Upper shell of a palm-sized quadcopter. Datum: body centre at floor level, nose to -y, z up, in mm.
- Stands on a deck at z 20, which ends at x ±22.8. At both ends a lamp sleeve stands out to x ±23.8, with its top at z 19.2. The deck has 1.4 holes at (±13.2, ±4.9), reached from below, with screw seats at z 18.4. Round nests, 3.2 wide and 0.7 high, surround the rear two.
- Rotor guards of radius 18.3 about (±26.5, ±24) rise to z 24 beside it, on bands of radius 17.9 from z 19.2 to 22.8. Their lugs limit it to x ±24.7.
- Covers the upper half of a 4.4 round lamp sleeve on x 0, z 20, with its face at y -34.
- Traps a loose button at (0, 14.8): stem 4.4, flange 5.8, flange top at z 26.2 at rest.
- Presses a 4 x 4 foam pad at (8.9, 0.6) down to z 22.75.
- Lamp leads arch to z 27 near y -24.
- Top below z 35, in the customer's silver.
- Survives a 1 m fall of the 30 g craft on its back.
- 100,000 a year.

The shell must be light, tough and silver. I mould it in ABS, which takes paint readily, with a straight pull and 1 degree of draft. The sides are 0.9 mm thick and the roof 0.95.

A full-width dome would waste material, since only the middle needs height. So a spine rises to z 33.2 over the leads and button, and flat wings at z 24.2 run out between the guards. The plan follows arcs of radius 18.4, just outside the guards.

Four 3 mm bosses hang from the wings. Their 0.95 mm pilots take 1.2 x 4 mm screws: from a seat at z 18.4 the tip reaches z 22.4, which gives 2.4 mm of grip, its pointed end included. The rear two bosses drop into the deck's nests and locate the shell.

A collar ends at z 26.6, 0.4 mm above the button's flange, so the canopy can't hold the switch down. Its 4.65 mm hole lets the stem through but not the flange. A small land meets the foam pad at z 22.75.

The model, in build123d:

```python
"""Canopy."""

import functools
import math
from bisect import bisect
from itertools import accumulate
from build123d import *

ROTOR_X, ROTOR_Y = 26.5, 24
CANOPY_SEAM = 20
BAND_Z, BAND_TOP = 19.2, 22.8
DRAFT = 1
CANOPY_WALL, ROOF_WALL, END_WALL = 0.9, 0.95, 1.2  # the sides, the spine and wings, and the ends at the tail and the wing tips
NOSE_Y, NOSE_L, TAIL_Y = -33.7, 9.7, 29.6
HULL = [(NOSE_Y + NOSE_L, 8.6, 31.3, 2.4), (-19, 9.4, 32.7, 2.4), (-14, 10.9, 33.2, 2.3), (-8, 11.8, 33, 2.3), (2, 11.8, 31.8, 2.5),
        (12, 11.8, 30.3, 2.9), (20, 11.8, 28.8, 3.3), (26, 11.8, 27.2, 3.4), (31, 11.8, 25.2, 3.4)]
WING_X, WING_TOP, WING_FRONT, WING_LIP_X, WING_LIP_Z = 24.4, 24.2, -19, 23.1, 19.3
CANOPY_RING_R, CREASE_R = 18.4, 0.8
WING_OPEN_FROM, WING_OPEN_TO, WING_OPEN_Y = 6.6, 22, 25
SCOOP_X, SCOOP_Y, SCOOP_R, SCOOP_TOP_R, SCOOP_SIDE_LEAN, SCOOP_END_LEAN = 7.5, -9.2, 2.5, 16, 19, 49
CHIN_CORNER = 3.5
TAIL_CORNER = 5
LOBE_CORNER = 3
BODY_SCREW_X = 13.2
BODY_SCREW_Y = 4.9
BODY_PILOT = 0.95
BOSS_D = 3
BODY_SCREWS = [(sx * BODY_SCREW_X, sy * BODY_SCREW_Y) for sx in (-1, 1) for sy in (-1, 1)]
SLEEVE_D = 4.4
SLEEVE_L = 4.6
NOSE_EYE = ((0, NOSE_Y - 0.3, CANOPY_SEAM), (0, -1, 0))
BAY_Y = 15.6
PAD_SQUEEZED = 1
BOARD_T = 0.8
BOARD_TOP = CANOPY_SEAM + BOARD_T
BAROMETER_AT, BAROMETER_H, BAROMETER_PAD, BAROMETER_PAD_X = (8.4, 0.6), 0.95, 4, 8.9  # its whole lid lies under the pad
BAROMETER_LAND_Z = BOARD_TOP + BAROMETER_H + PAD_SQUEEZED
BUTTON_Y = 14.8
BUTTON_D = 4.4
COLLAR_D = 6.6
COLLAR_Z = 26.6
COLLAR_PLAY = 0.25
UP = (Align.CENTER, Align.CENTER, Align.MIN)
DOWN = (Align.CENTER, Align.CENTER, Align.MAX)


def lean(height, angle=DRAFT):
    return height * math.tan(math.radians(angle))


def eye_plane(eye):
    """The face of an eye's sleeve: z looks out, x lies level."""
    return Plane(eye[0], x_dir=Vector(0, 0, 1).cross(Vector(eye[1])), z_dir=eye[1])


def on_rings(radius, front, side, tail=TAIL_Y):
    """The points of a plan whose four arcs follow the rings at that radius."""
    at_y = lambda y: (ROTOR_X - math.sqrt(radius**2 - (abs(y) - ROTOR_Y) ** 2), y)
    lobe = ROTOR_Y - math.sqrt(radius**2 - (ROTOR_X - side) ** 2)
    return [at_y(front), at_y(-BAY_Y), (side, -lobe), (side, lobe), at_y(BAY_Y), at_y(tail)]


def body_plan(points, inset=0.0, lobe_corner=LOBE_CORNER):
    """The four-pointed plan of the body between the rings."""
    with BuildSketch() as plan:
        with BuildLine():
            for sx in (1, -1):
                half = [(sx * x, y) for x, y in points]
                ThreePointArc(*half[:3])
                Line(*half[2:4])
                ThreePointArc(*half[3:])
            for x, y in (points[0], points[-1]):
                Line((-x, y), (x, y))
        make_face()
        fillet([v for v in plan.vertices() if v.Y < -BAY_Y], CHIN_CORNER)
        fillet([v for v in plan.vertices() if v.Y > BAY_Y], TAIL_CORNER)
        if lobe_corner:
            fillet([v for v in plan.vertices() if abs(v.X) > points[2][0] - 0.01], lobe_corner)
        if inset:
            offset(amount=-inset, kind=Kind.INTERSECTION)
    return plan.sketch.face()


def eye_seat(eye):
    """The room that a sleeve takes in a seam. Outside the skin it runs out in a cone."""
    radius = SLEEVE_D / 2 + 0.03
    return eye_plane(eye).location * turned((0, -SLEEVE_L), (radius, -SLEEVE_L), (radius, 0), (0, radius))


def hull_section(y, half, top, fullness, base):
    """An arch across the hull, which leans in from its base by 2 degrees."""
    high, turns = top - base, [k * math.pi / 400 for k in range(401)]
    slant = min(lean(high, 2), 0.6 * half)
    rise = [abs(math.sin(t)) ** (2 / fullness) if 0 < k < 400 else 0 for k, t in enumerate(turns)]
    fine = [Vector((half - slant * r) * math.copysign(abs(math.cos(t)) ** (2 / fullness), math.cos(t)), y, base + high * r) for t, r in zip(turns, rise)]
    run = [0, *accumulate((b - a).length for a, b in zip(fine, fine[1:]))]
    spots = [(bisect(run, s := run[-1] * k / 12) - 1, s) for k in range(1, 12)]
    points = [fine[0], *(fine[i] + (fine[i + 1] - fine[i]) * ((s - run[i]) / (run[i + 1] - run[i])) for i, s in spots), fine[-1]]
    ways = [Vector(-slant, 0, way * high).normalized() * (run[-1] / 12) for way in (1, -1)]
    return Wire([Edge.make_spline(points, ways, parameters=list(range(13)), scale=False), Edge.make_line(points[-1], points[0])])


def evenly(rows, count):
    """Rows at even steps, on curves that pass through the given ones without overshoot."""
    steps = [math.hypot(b[0] - a[0], max(abs(b[1] - a[1]), abs(b[2] - a[2]))) for a, b in zip(rows, rows[1:])]
    rates = [[(v - u) / h for u, v in zip(a, b)] for a, b, h in zip(rows, rows[1:], steps)]
    slopes = [rates[0], *([2 * p * q / (p + q) if p * q > 0 else 0 for p, q in zip(a, b)] for a, b in zip(rates, rates[1:])), rates[-1]]
    out = []
    for i in range(count):
        s, k = i * sum(steps) / (count - 1), 0
        while k < len(steps) - 1 and s > steps[k]:
            s, k = s - steps[k], k + 1
        t, h = s / steps[k], steps[k]
        out.append([(1 + 2 * t) * (1 - t) ** 2 * a + t * (1 - t) ** 2 * h * p + t * t * (3 - 2 * t) * b + t * t * (t - 1) * h * q
                    for a, b, p, q in zip(rows[k], rows[k + 1], slopes[k], slopes[k + 1])])
    return out


@functools.cache
def hull(wall):
    """The teardrop with its domed nose; with a wall, the room inside it."""
    base = CANOPY_SEAM - 0.5 * bool(wall)
    near = [(HULL[max(k - 1, 0)], HULL[min(k + 1, len(HULL) - 1)]) for k in range(len(HULL))]
    inset = lambda k, i: wall * math.hypot(1, (near[k][1][i] - near[k][0][i]) / (near[k][1][0] - near[k][0][0]))
    rows = [(y, half - inset(k, 1), top - inset(k, 2) * ROOF_WALL / CANOPY_WALL, fullness) for k, (y, half, top, fullness) in enumerate(HULL)]
    y, half, top, fullness = rows[0]
    dome = [(y - (NOSE_L - wall) * math.sqrt(1 - f * f), half * f, base + (top - base) * f * (1 - 0.2 * f * f * math.sqrt(1 - f * f)), fullness)
            for f in (0.12, 0.25, 0.4, 0.55, 0.7, 0.82, 0.92)]
    return Solid.make_loft([hull_section(*row, base) for row in evenly(dome + rows, 30)])


@functools.cache
def scoop(wall):
    """What is cut from the hull's side to leave the spine."""
    with BuildPart() as cutter:
        for rise, corner in ((-wall * ROOF_WALL / CANOPY_WALL, SCOOP_R + wall / 2), (11, SCOOP_TOP_R + wall)):
            back = lambda angle: wall / math.cos(math.radians(angle)) + lean(rise, angle)
            with BuildSketch(Plane.XY.offset(WING_TOP + rise)) as level:
                with Locations((SCOOP_X - back(SCOOP_SIDE_LEAN), SCOOP_Y - back(SCOOP_END_LEAN))):
                    Rectangle(40, 70, align=(Align.MIN, Align.MIN))
                fillet(level.vertices().group_by(Axis.X)[0].sort_by(Axis.Y)[0], corner)
        loft(ruled=True)
        if not wall:
            fillet([e for e in cutter.edges().group_by(Axis.Z)[0] if e.center().X < 40 and e.center().Y < 50], 0.6)
    return cutter.part


@functools.cache
def canopy_body(wall):
    """The canopy's outside as one solid; with a wall, the room inside it."""
    foot = WING_LIP_Z - bool(wall)
    with BuildPart() as body:
        add(hull(wall))
        add([scoop(wall), scoop(wall).mirror(Plane.YZ)], mode=Mode.SUBTRACT)
        if not wall:
            # The creases along the spine and down the cheeks
            peak = body.vertices().sort_by(Axis.Z)[-1].Z
            fillet([e for e in body.edges() if max(v.Z for v in e.vertices()) > peak - 0.01 and e.length > peak - CANOPY_SEAM], CREASE_R)
        with Locations((0, WING_FRONT, foot)):
            Box(2 * ROTOR_X, TAIL_Y + 1 - WING_FRONT, WING_TOP - wall * ROOF_WALL / CANOPY_WALL - foot, align=(Align.CENTER, Align.MIN, Align.MIN))
        more = wall * (END_WALL / CANOPY_WALL - 1)
        plan = body_plan(on_rings(CANOPY_RING_R, NOSE_Y - 2, WING_X - more, TAIL_Y - more), wall, lobe_corner=0)
        extrude(Pos(0, 0, foot) * plan, 16, dir=(0, 0, 1), taper=DRAFT, mode=Mode.INTERSECT)
        if not wall:
            fillet([e for e in body.edges() if all(v.Y > TAIL_Y - 2.2 and v.Z > WING_TOP + 1.1 for v in e.vertices())], 1)
            fillet([e for e in body.edges() if all(abs(v.X) > WING_LIP_X and v.Z > WING_TOP - 0.1 for v in e.vertices())], 0.5)
    return body.part


def canopy_bosses():
    """What hangs under the roof: four screw bosses, the button's collar and a land for the barometer's pad."""
    with BuildPart() as bosses:
        with Locations(*[(x, y, CANOPY_SEAM) for x, y in BODY_SCREWS]):
            Cone(BOSS_D / 2, BOSS_D / 2 + lean(WING_TOP - CANOPY_SEAM), WING_TOP - CANOPY_WALL / 2 - CANOPY_SEAM, align=UP)
        with Locations((0, BUTTON_Y, COLLAR_Z)):
            Cone(COLLAR_D / 2, COLLAR_D / 2 + lean(5), 5, align=UP)
        with Locations((BAROMETER_PAD_X, BAROMETER_AT[1], BAROMETER_LAND_Z)):
            Box(BAROMETER_PAD, BAROMETER_PAD, WING_TOP - CANOPY_WALL / 2 - BAROMETER_LAND_Z, align=UP)
        add(hull(CANOPY_WALL / 2) + Box(40, 20, WING_TOP, align=UP, mode=Mode.PRIVATE), mode=Mode.INTERSECT)
    return bosses.part


def wing_openings():
    """Behind the bands, the side walls are left open."""
    with BuildPart() as openings:
        with BuildSketch(Plane.XY.offset(BAND_TOP - 0.2)):
            with GridLocations(WING_OPEN_FROM + WING_OPEN_TO, 0, 2, 1):
                Rectangle(WING_OPEN_TO - WING_OPEN_FROM, 2 * WING_OPEN_Y)
        extrude(amount=BAND_Z - BAND_TOP, taper=-3 * DRAFT)
    return openings.part


@functools.cache
def make_canopy():
    with BuildPart() as canopy:
        add(canopy_body(0))
        add(canopy_body(CANOPY_WALL), mode=Mode.SUBTRACT)
        # The rim stands on the deck; only the wing tips reach down past it
        with Locations((0, 0, CANOPY_SEAM)):
            Box(2 * WING_LIP_X, 80, 2, align=DOWN, mode=Mode.SUBTRACT)
        add(wing_openings(), mode=Mode.SUBTRACT)
        add(canopy_bosses())
        with Locations(*[(x, y, CANOPY_SEAM) for x, y in BODY_SCREWS]):
            Cylinder(BODY_PILOT / 2, WING_TOP - ROOF_WALL - CANOPY_SEAM, align=UP, mode=Mode.SUBTRACT)
        with Locations((0, BUTTON_Y, COLLAR_Z)):
            Cylinder((BUTTON_D + COLLAR_PLAY) / 2, 5, align=UP, mode=Mode.SUBTRACT)
        add(eye_seat(NOSE_EYE), mode=Mode.SUBTRACT)
    return canopy.part


def turned(*outline):
    """A round part from its half section, as radius and height."""
    with BuildPart() as part:
        with BuildSketch(Plane.XZ):
            Polygon(*outline, align=None)
        revolve(axis=Axis.Z)
    return part.part


result = make_canopy()
```
